Close the end of a vehicle's roller deck; one design must serve both ends. x is from the vehicle's middle, y from the centre line, z from the floor, in mm.

- Last roller: 50 across, axis at x 1,196, z 615. Fingers must not get in beside it. At y 349 to 367 a chain turns round the same axis at radius 36.5; at the other end it is on the opposite side.
- Corner plates to weld to: outer faces y ±406, ending at x 1,243, z 432 to 610.
- Two end caps, welded on top of the panel, cover the chain and the roller's other end: y ±343 to ±400, x 1,223 to 1,240, from z 610 up.
- Optical link inside: lens 50 by 48 at y 0, z 532, M4 threads at y ±63, z 514 and 550.
- Outside: a sensing edge on a strip with M5 screws at y ±121 and ±363, z 476, its lead at z 455. It may be pushed with 250 N.
- An emergency stop and a key switch, both for 22.3 mm holes.

80 a year.

This is a wide, thin cover that must not give way behind the sensing edge. I fold it from 3 mm 5052 sheet, which bends without cracking and welds to the corner plates.

All four sides are flanged. The bottom flange, 35 mm deep, stiffens the panel below the edge: 250 N in the middle of some 800 mm gives 50 Nm and about 37 MPa. The 22 mm side flanges lap over the corner plates for the welds.

The top flange closes the gap to the roller. Along the roller it is 25 mm deep and ends about 4 mm from it. Beyond y ±343 it is only 16 mm deep, to clear the chain. On the side without the chain that leaves 13 mm beside the roller, enough for a finger, so both end caps must be on before the rollers run. It steps back on both sides, so the same panel fits either end.

The window is 54 by 52 mm, 2 mm clear of the lens all round. The strip's holes are 6.4 mm for press-in M5 nuts, since 3 mm of aluminium is too thin to thread. Stop and key sit at y ±195, clear of the link.

The model, in FreeCAD:

```python
"""End panel. Here x = 0 is its outer face, which stands 1,250 mm from the vehicle's middle; y and z are the vehicle's."""

import FreeCAD as App
import Part
from FreeCAD import Vector

CLEAR = {3: 3.4, 4: 4.5, 5: 5.5, 6: 6.6, 8: 9, 10: 11}  # clearance holes, ISO 273


def pair(x, y):
    return [(-x, y), (x, y)]


def four(x, y):
    return [(i * x, j * y) for i in (-1, 1) for j in (-1, 1)]


PANEL_HOLE = 22.3
BEAM_OUT = 403
GUIDE_R = 4
CLINCH_HOLE = 6.4  # self-clinching nuts M5
COMB_Y = 343
PANEL_Z, PANEL_T, PANEL_SIDE, PANEL_LIP = (437, 610), 3, 22, (25, 16)  # the lip along the roller, and beside the chain
PANEL_RETURN = 35  # stiffens the panel behind the safety edge
PANEL_DEVICES, WINDOW, WINDOW_Z = pair(195, 570), (54, 52), 532
WINDOW_SCREWS = four(63, 18)
STRIP_SCREW_Y = (-363, -121, 121, 363)
STRIP_SCREW_Z = 476
DECK_EDGE_Z = 455


def folded(low, high, low_leg, high_leg, t, r):
    """The section of a sheet t thick, folded to a channel that opens towards -x, with inside bend radius r."""
    ro = r + t
    up = Vector(0, 0, 1)
    low_centre, high_centre = Vector(-ro, low + ro, 0), Vector(-ro, high - ro, 0)

    def line(x0, y0, x1, y1):
        return Part.makeLine(Vector(x0, y0, 0), Vector(x1, y1, 0))

    edges = [
        line(-low_leg, low, -ro, low),
        Part.makeCircle(ro, low_centre, up, 270, 360),
        line(0, low + ro, 0, high - ro),
        Part.makeCircle(ro, high_centre, up, 0, 90),
        line(-ro, high, -high_leg, high),
        line(-high_leg, high, -high_leg, high - t),
        line(-high_leg, high - t, -ro, high - t),
        Part.makeCircle(r, high_centre, up, 0, 90),
        line(-t, high - ro, -t, low + ro),
        Part.makeCircle(r, low_centre, up, 270, 360),
        line(-ro, low + t, -low_leg, low + t),
        line(-low_leg, low + t, -low_leg, low),
    ]
    return Part.Face(Part.Wire(edges))


def bores(d, points):
    """Cylinders through the panel's web at (y, z) points."""
    return [Part.makeCylinder(d / 2, PANEL_T + 2, Vector(-PANEL_T - 1, y, z), Vector(1, 0, 0)) for y, z in points]


def make_end_panel():
    half, (low, high), relief = BEAM_OUT + 2 * PANEL_T, PANEL_Z, PANEL_T + GUIDE_R + 2
    w, h = WINDOW

    sides = folded(-half, half, PANEL_SIDE, PANEL_SIDE, PANEL_T, GUIDE_R)
    sides.translate(Vector(0, 0, low + relief))
    sides = sides.extrude(Vector(0, 0, high - low - 2 * relief))

    lips = folded(low, high, PANEL_RETURN, PANEL_LIP[1], PANEL_T, GUIDE_R)
    lips.rotate(Vector(0, 0, 0), Vector(1, 0, 0), 90)
    lips.translate(Vector(0, relief - half, 0))
    lips = lips.extrude(Vector(0, 2 * (half - relief), 0))

    roller_lip = Part.makeBox(PANEL_LIP[0] - PANEL_LIP[1], 2 * COMB_Y, PANEL_T, Vector(-PANEL_LIP[0], -COMB_Y, high - PANEL_T))
    panel = sides.multiFuse([lips, roller_lip]).removeSplitter()

    window = Part.makeBox(PANEL_T + 2, w, h, Vector(-PANEL_T - 1, -w / 2, WINDOW_Z - h / 2))
    window = window.makeFillet(3, [e for e in window.Edges if e.BoundBox.XLength > 1])

    cuts = [window]
    cuts += bores(PANEL_HOLE, PANEL_DEVICES)
    cuts += bores(CLEAR[4], [(y, WINDOW_Z + z) for y, z in WINDOW_SCREWS])
    cuts += bores(CLINCH_HOLE, [(y, STRIP_SCREW_Z) for y in STRIP_SCREW_Y])
    cuts += bores(8, [(0, DECK_EDGE_Z)])
    return panel.cut(cuts)


result = make_end_panel()
Part.show(result)
```
